This cover closes the back of a servo motor over its encoder and circuit board, and carries the signal socket. Datum: the centre of its foot, on the motor's axis; heights run away from the motor, 90° is up.

- Inside: a plate of radius 42.5 at the foot; a board of radius 35, with screw heads up to height 31.
- Seat: a flat heat barrier of PPSU, 2 mm thick and cut to the rim's outline, glued to the motor's back, which is flat within radius 80; in the back, behind the barrier, four M4 threads on radius 55, at 45, 135, 230 and 310°.
- Gasket: a rubber strip 2 mm thick and 3.2 wide, round the opening, to be squeezed by about a fifth.
- Socket: parallel to the axis, 59 mm above it; M16 thread, flange 22.4 mm across, nut 19 mm across flats inside, solder cups 11 mm deep with wires behind them.
- Height at most 50 mm.
- Protection IP65, in a machine shop.
- 5,000 a year.

A thin shell with an even wall suits die casting, and 5,000 a year pay for the die. The alloy is A380.

The shape is a round can, 40 mm high with 3 mm walls, which clears the board's screws by about 6 mm. The socket lies outside the can, so a lower tower, 35 mm wide and 29 high, grows from its side. It is wide enough inside for the nut. Walls have 1.5 degrees of draft, and outer edges are rounded.

The rim is 4 mm thick, with four ears for the screws. A rebate, 1.6 mm deep, holds the gasket. When the rim seats, the rubber is squeezed by 0.4 of its 2 mm, whatever the screws' torque. A flat on the rim's lower side takes the gate. The screws' angles are uneven, so the cover goes on one way only.

The part in OpenSCAD (millimetres):

```openscad
// Encoder cover.

$fn = 192;
eps = 0.01;

CORE_DRAFT = tan(1.5);  // cored walls
RIM_DRAFT = tan(2);
M4_HOLE = 4.5;
COVER_R = 48;
COVER_H = 40;
COVER_WALL = 3;
COVER_RIM = 3.5;
COVER_RIM_T = 4;
COVER_SCREW_R = 55;
COVER_EAR_R = 6.5;
COVER_FLAT = 50.5;
TOWER_W = 35;
TOWER_H = 29;
SOCKET_Y = 59;
SOCKET_HOLE = 16.3;
COVER_ANGLES = [45, 135, 230, 310];
REBATE_DEPTH = 1.6;
REBATE_W = 3.5;
TOP_FILLET = 4;
RIM_FILLET = 3;
FOOT_FILLET = 1;

function polar(r, angle) = r * [cos(angle), sin(angle)];

function arc(centre, r, from, to, n = 16) =
    [for (i = [0:n]) centre + polar(r, from + (to - from) * i / n)];

module drafted_disc(r, h) {
    cylinder(h = h, r1 = r, r2 = r - h * RIM_DRAFT);
}

// A disc and a slot from its centre to the socket, drafted together.
module drafted_keyhole(disc_r, slot_r, h) {
    drafted_disc(disc_r, h);
    hull()
        for (y = [0, SOCKET_Y])
            translate([0, y, 0]) drafted_disc(slot_r, h);
}

// The opening of the encoder cover, widened by REBATE_W.
module cover_rebate() {
    translate([0, 0, -eps])
        drafted_keyhole(COVER_R - COVER_WALL + REBATE_W,
                        TOWER_W / 2 - COVER_WALL + REBATE_W,
                        REBATE_DEPTH + eps);
}

// Fills an inner corner of the rim up to a drafted fillet around centre.
module rim_web(a, b, centre) {
    difference() {
        linear_extrude(COVER_RIM_T) polygon([a, b, centre]);
        translate([centre[0], centre[1], -eps])
            cylinder(h = COVER_RIM_T + 2 * eps, r1 = RIM_FILLET,
                     r2 = RIM_FILLET + COVER_RIM_T * RIM_DRAFT);
    }
}

module cover_rim() {
    rim_r = COVER_R + COVER_RIM;
    slot_r = TOWER_W / 2 + COVER_RIM;

    // fillet centres beside the ears and beside the tower
    web_r = rim_r + RIM_FILLET;
    ear_web = acos((pow(web_r, 2) + pow(COVER_SCREW_R, 2) - pow(COVER_EAR_R + RIM_FILLET, 2))
                   / (2 * web_r * COVER_SCREW_R));
    slot_web_x = slot_r + RIM_FILLET;
    slot_web_y = sqrt(pow(web_r, 2) - pow(slot_web_x, 2));

    difference() {
        union() {
            drafted_keyhole(rim_r, slot_r, COVER_RIM_T);
            for (angle = COVER_ANGLES) {
                ear = polar(COVER_SCREW_R, angle);
                translate(ear) drafted_disc(COVER_EAR_R, COVER_RIM_T);
                for (side = [-1, 1])
                    rim_web([0, 0], ear, polar(web_r, angle + side * ear_web));
            }
            for (side = [-1, 1])
                rim_web([0, 0], [0, slot_web_y], [side * slot_web_x, slot_web_y]);
        }
        // drafted flat
        rotate([90, 0, 90])
            linear_extrude(COVER_R, center = true)
                polygon([
                    [-COVER_FLAT - COVER_RIM, -eps],
                    [-COVER_FLAT - eps * RIM_DRAFT, -eps],
                    [-COVER_FLAT + (COVER_RIM_T + eps) * RIM_DRAFT, COVER_RIM_T + eps],
                    [-COVER_FLAT - COVER_RIM, COVER_RIM_T + eps]
                ]);
    }
}

// Half section of a drafted wall with a rounded top and, if foot > 0,
// a fillet where it stands on the rim.
module half_section(r, h, top, foot) {
    draft = atan(CORE_DRAFT);
    top_z = h - top;
    top_x = r - top_z * CORE_DRAFT - top / cos(draft);
    foot_z = COVER_RIM_T + foot;
    foot_x = r - foot_z * CORE_DRAFT + foot / cos(draft);

    polygon(concat(
        [[0, 0]],
        foot > 0
            ? concat([[foot_x, 0]], arc([foot_x, foot_z], foot, 270, 180 + draft))
            : [[r, 0]],
        arc([top_x, top_z], top, draft, 90),
        [[0, h]]
    ));
}

// The round can with the socket's tower, less wall all over.
module cover_hump(wall, foot = 0) {
    module tower_section()
        half_section(TOWER_W / 2 - wall, TOWER_H - wall, TOP_FILLET - wall, foot);

    rotate_extrude()
        half_section(COVER_R - wall, COVER_H - wall, TOP_FILLET - wall, foot);
    translate([0, SOCKET_Y, 0]) {
        rotate_extrude() tower_section();
        rotate([90, 0, 0])
            linear_extrude(SOCKET_Y) {
                tower_section();
                mirror([1, 0]) tower_section();
            }
    }
}

difference() {
    union() {
        cover_rim();
        cover_hump(0, FOOT_FILLET);
    }
    cover_hump(COVER_WALL);
    cover_rebate();
    for (angle = COVER_ANGLES)
        translate(concat(polar(COVER_SCREW_R, angle), [-eps]))
            cylinder(h = COVER_RIM_T + 2 * eps, r1 = M4_HOLE / 2, r2 = M4_HOLE / 2 + 0.2);
    translate([0, SOCKET_Y, TOWER_H - COVER_WALL - eps])
        cylinder(h = COVER_WALL + 2 * eps, r1 = SOCKET_HOLE / 2 + 0.15, r2 = SOCKET_HOLE / 2);
}
```
